Please design the roof of the lower axis of an XY stage. It keeps dropped screws out and may be leaned on. Heights are from the base's sole, widths from the centre line.

The end caps' inner faces are 1040 mm apart and must seat on the base, not on the roof. Each cap has 4.5 mm screw holes at ±113, height 95. The roof's lower edges, at height 88, form the top of a slot on each side. Each edge carries a magnet band 4 high and 1.5 thick, flush with the side face at ±125.

Inside, 60.5 mm springs at ±35 reach up to 102.75 near the caps. The carriage has two rollers on the centre line, 8 wide, tops at 93.5, to hold the roof up if it sags. The carriage's wings pass outside ±127, and another axis passes overhead at 113. We need 200 a year.

The roof is the same all along, so I extrude it in 6063-T6. At 200 a year that is over 200 m of section, enough for a die.

The wall is 3 mm. Its underside at 104 clears the springs by 1.25 mm, and its top at 107 leaves 6 mm to the axis above. The shoulders slope down to the side faces, where rebates 4 x 1.5 mm take the magnets.

A wall this thin, 250 mm wide, will sag under a hand. A 6 mm rib along the middle therefore reaches down to 94.3, 0.8 mm above the rollers. They stay free until the roof is pressed.

Bosses in the section run behind both edges, with about 2 mm of metal round an M4 thread. Each end is tapped 11 mm deep at ±113, so nothing has to be added for fastening. I saw the roof to 1039.4 mm, 0.6 short of the gap, so that the caps close on the base.

The part in OpenSCAD (millimetres):

```openscad
// X top cover.

$fn = 96;

LENGTH = 1040;  // of a base, between the end caps
COVER_L = LENGTH - 0.6;
PITCH = 0.7;  // M4, ISO 261 coarse
COVER_TAP = [4, 11];
COVER_EDGE = 88;
COVER_RIM = 93.5;
COVER_TOP = 107;
COVER_T = 3;
COVER_SLOPE = 27;
COVER_R = 40;
COVER_SCREW = [12, 95];
MAGNET_W = 4;
MAGNET_T = 1.5;
SADDLE_TOP = 86;
ROLLER_D = 20;
ROLLER_GAP = 0.8;
AXLE_D = 5;
AXLE_Z = SADDLE_TOP - AXLE_D / 2;
half = 125;
SIDES = [-1, 1];
ARC_STEPS = 16;
eps = 0.01;

cover_screws = [for (s = SIDES) [s * (half - COVER_SCREW[0]), COVER_SCREW[1]]];

function drill_depth(deep) = deep + 2 * PITCH;

// A blind thread with its tap drill's run-on, as a solid to take away.
module tapped(d, deep) {
    translate([0, 0, -deep])
        cylinder(d = d, h = deep + eps);
    translate([0, 0, -drill_depth(deep)])
        cylinder(d = d - PITCH, h = drill_depth(deep) + eps);
}

function unit(v) = v / norm(v);

// The arc of radius r that rounds corner p between its neighbours a and b.
function arc(a, p, b, r) =
    let (
        u = unit(a - p),
        v = unit(b - p),
        bend = acos(u * v) / 2,
        centre = p + unit(u + v) * r / sin(bend),
        start = p + u * r / tan(bend) - centre,
        sweep = sign(cross(p - a, b - p)) * (180 - 2 * bend)
    )
    [for (i = [0 : ARC_STEPS])
        let (t = sweep * i / ARC_STEPS)
        centre + [start.x * cos(t) - start.y * sin(t), start.x * sin(t) + start.y * cos(t)]];

// A face from corners [x, y, radius], radius 0 for a sharp one.
module rounded(points) {
    n = len(points);
    xy = [for (p = points) [p[0], p[1]]];
    polygon([for (i = [0 : n - 1])
        each points[i][2] == 0
            ? [xy[i]]
            : arc(xy[(i + n - 1) % n], xy[i], xy[(i + 1) % n], points[i][2])]);
}

function both_halves(points) = concat(
    points,
    [for (i = [len(points) - 1 : -1 : 0]) [-points[i][0], points[i][1], points[i][2]]]);

module cover_section() {
    w = half;
    under = COVER_TOP - COVER_T;
    track = AXLE_Z + ROLLER_D / 2 + ROLLER_GAP;
    rebate = COVER_EDGE + MAGNET_W;
    rounded(both_halves([
        [w - COVER_SLOPE, COVER_TOP, COVER_R],
        [w, COVER_RIM, 0],
        [w, rebate, 0],
        [w - MAGNET_T, rebate, 0],
        [w - MAGNET_T, COVER_EDGE, 0],
        [w - 4.5, COVER_EDGE, 0],
        [w - 4.5, rebate - 1, 1],
        [w - 16, rebate - 1, 2],
        [w - 16, COVER_SCREW[1] + 3, 2],
        [w - COVER_SLOPE - 1, under, COVER_R - COVER_T],
        [3, under, 2],
        [3, track, 0]
    ]));
}

difference() {
    rotate([90, 0, 90])
        linear_extrude(height = COVER_L, center = true)
            cover_section();
    for (s = SIDES, p = cover_screws)
        translate([s * COVER_L / 2, p[0], p[1]])
            rotate([0, s * 90, 0])
                tapped(COVER_TAP[0], COVER_TAP[1]);
}
```
